- The soft face that shuts a water valve; one per valve, 50,000 a year.
- Datum: the roof of the brass cup that carries it, measured downwards on the axis.
- Cup: 15.0 mm bore, 2.5 mm deep, undercut to 16.4 mm over the first 1.3 mm.
- A 1.0 mm vent goes up through the roof, 5.0 mm off the axis, so that no trapped pressure pushes the part out as the valve opens.
- A stem tip comes through the roof: 2.0 mm neck down to 1.2 mm, then a 3.0 mm head that ends at 2.5 mm.
- Seat: a brass crest, 13.2 to 13.7 mm in diameter. At the end of the stroke it stands 0.3 mm inside the cup's mouth, where metal stops meet.
- Shut, 400 kPa acts from below inside the crest, about 59 N. Open, water flows past, and the part must stay in the cup.
- Water with up to 50% glycol, -20 to 120 °C.

The part must seal on a narrow crest, survive hot glycol water and stay put without glue. EPDM suits the water, and compression moulding gives the stepped rim directly.

The disc fills the cup, 2.5 mm thick, so its face is level with the cup's mouth and the crest presses 0.3 mm into it, 12% of the thickness. Pressure from below then pushes it against the cup's roof. A 16.4 mm rim, 1.3 mm high, snaps into the undercut and holds the edge against the flow.

The centre buttons over the stem's head. A 1.6 mm hole grips the 2.0 mm neck. A recess 6 mm wide and 1 mm deep leaves a 1.5 mm web, which the 1.2 mm neck squeezes by 20%, so no water creeps up the stem. The recess also gives the 3 mm head room, level with the sealing face.

CAD program (build123d, mm):

```python
"""Plug disc. Z = 0 is the sealing face, at the cup's mouth; Z points up to the cup's roof, at 2.5."""

from build123d import *

DISC_D, DISC_T, DISC_RIM = 15, 2.5, (16.4, 1.3)  # its rim snaps behind the cup's lip
BUTTON_D = 3
BUTTON_NECK = (2, 1.2)
BUTTON_H = 1
UP = (Align.CENTER, Align.CENTER, Align.MIN)
CUT = Mode.SUBTRACT


def section(outline):
    """The half section of a turned shape, in the XZ plane."""
    return Face(Wire.make_polygon([(d / 2, 0, z) for d, z in outline]))


def turn(outline, mode=Mode.ADD):
    """Adds or cuts a solid of revolution about Z; its ends are flat."""
    ends = [(0, z) for d, z in (outline[-1], outline[0]) if d]
    revolve(section(outline + ends), Axis.Z, mode=mode)


with BuildPart() as disc:
    turn([(DISC_D, 0), (DISC_D, DISC_T - DISC_RIM[1]), (DISC_RIM[0], DISC_T - DISC_RIM[1]), (DISC_RIM[0], DISC_T)])
    Cylinder(BUTTON_D, BUTTON_H, align=UP, mode=CUT)
    Hole(BUTTON_NECK[0] / 2 - 0.2)

result = disc.part
```
